On top of a robot's forearm, customers plug in two air tubes. This part joins their fittings to the hoses that come up from inside, and branches off one supply for a vacuum unit.

Datum: the front screw hole in the steel plate beneath; x rearward, y sideways, z up from the plate.

- Plate: 3.4 mm screw holes at (0, 0) and (14, 0); openings for hose fittings at (3, −15), (3, 15) and (14, −15). It ends at x = 29.
- All fittings have M5 threads 4 mm long. The customer's are 10 mm across, 14 mm long, and face forward.
- The line at y = −15 joins two hoses, the other line one.
- A plug hood, 15 mm thick and 44 mm long, stands along the centre line up to x = −9. It needs hand room between the customer's fittings.
- Air at 5 bar. 800 a year.

The section is the same from side to side, so the block is sawn from a 6061-T6 extrusion, 42 mm to each piece. A year's need is only about 34 m of bar. Drilling, tapping and paint finish it.

The customer's fittings enter the front face at y = ±15.5. Their 10 mm bodies leave 21 mm between them, so the 15 mm hood has 3 mm on either side. The front face is 13 mm high, with the fittings centred at 6 mm, and the top slopes down toward the rear.

Three M5 threads in the underside meet the plate's openings. A 2.5 mm drilling runs back from each front thread: 19 mm on the branched side, to reach both hoses, and 8 mm on the other. Each starts inside a fitting's thread, so no hole needs a plug. Two blind M3 threads hold the block from below, and no screw head shows on top.

The model, in build123d:

```python
"""Air manifold. Here x counts from the centre of the robot's wrist: the brief's datum is at (168, 0, 0)."""

import math
from typing import NamedTuple
from build123d import *

PITCH = {3: 0.5, 4: 0.7, 5: 0.8, 6: 1, 8: 1.25, 10: 1, 12: 1.75, 16: 1.5, 20: 1.5, 22: 1, 25: 1}
CLEAR = {3: 3.4, 4: 4.5, 5: 5.5, 6: 6.6, 8: 9}
COUNTERBORE = {3: 6, 4: 8, 5: 10, 6: 11, 8: 14}
NEAR, FAR, UP, DOWN, BACK, FRONT = (Vector(v) for v in ((0, -1, 0), (0, 1, 0), (0, 0, 1), (0, 0, -1), (1, 0, 0), (-1, 0, 0)))
MANIFOLD = [(163, 0), (196, 0), (196, 2), (188, 9), (163, 13)]
MANIFOLD_WIDTH, AIR_Y, AIR_Z, MANIFOLD_SCREWS = 42, 15.5, 6, [(168, 0), (182, 0)]
AIR_INLETS = [(171, -15), (171, 15)]
AIR_BRANCH = (182, -15)


def frame(at, way, along=None):
    """A place whose z points along way."""
    return Plane(at, along or (FAR if abs(Vector(way).X) > 0.9 else BACK), way).location


def polar(r, degrees):
    return r * math.cos(math.radians(degrees)), r * math.sin(math.radians(degrees))


def spun(profile, place=Location()):
    """A solid of revolution from (r, z) corners."""
    return Solid.revolve(Face(Wire.make_polygon([(*polar(r, 37), z) for r, z in profile])), 360, Axis.Z).moved(place)


class Holes(NamedTuple):
    """Drilled, "tapped", "reamed" or "jig reamed" holes; sunk is the depth of a counterbore for a screw's head, point the drill's angle."""
    points: list
    way: Vector
    d: float
    depth: float
    kind: str = "drilled"
    through: bool = False
    sunk: float = 0
    point: float = 140

    @property
    def drill(self):
        return round(self.d - {"drilled": 0, "tapped": PITCH.get(self.d), "reamed": 0.2, "jig reamed": 0.2}[self.kind], 2)

    @property
    def drilled(self):
        return self.depth + (0.5 if self.through else {"drilled": 0, "tapped": 3 * PITCH.get(self.d, 0), "reamed": 1, "jig reamed": 0}[self.kind])

    @property
    def head(self):
        return COUNTERBORE[next(m for m in CLEAR if CLEAR[m] == self.d)]

    def solids(self):
        r, core, tip = self.d / 2, self.drill / 2, self.drilled + self.drill / 2 * math.tan(math.radians(90 - self.point / 2))
        mouth = [(self.head / 2, 0), (self.head / 2, -self.sunk), (r, -self.sunk)] if self.sunk else [(r, 0)]
        foot = [(r, -self.drilled), (0, -self.drilled)] if self.through else [(r, -self.depth), (core, -self.depth), (core, -self.drilled), (0, -tip)]
        return [spun(list(dict.fromkeys([(0, 0), *mouth, *foot])), frame(p, self.way)) for p in self.points]


def machine(features):
    for feature in features:
        add(feature.solids(), mode=Mode.SUBTRACT)


AIR_MANIFOLD_CUTS = [Holes([(MANIFOLD[0][0], y, AIR_Z) for y in (-AIR_Y, AIR_Y)], FRONT, 5, 5, "tapped"),
                     Holes([(x, y, 0) for x, y in (*AIR_INLETS, AIR_BRANCH)], DOWN, 5, 5, "tapped"),
                     *[Holes([(MANIFOLD[0][0], y, AIR_Z)], FRONT, 2.5, x - MANIFOLD[0][0]) for x, y in ((AIR_BRANCH[0], -AIR_Y), (AIR_INLETS[1][0], AIR_Y))],
                     Holes([(x, y, 0) for x, y in MANIFOLD_SCREWS], DOWN, 3, 7, "tapped")]

with BuildPart() as manifold:
    with BuildSketch(Plane.XZ):
        Polygon(*MANIFOLD, align=None)
    extrude(amount=MANIFOLD_WIDTH / 2, both=True)
    machine(AIR_MANIFOLD_CUTS)

result = manifold.part
```
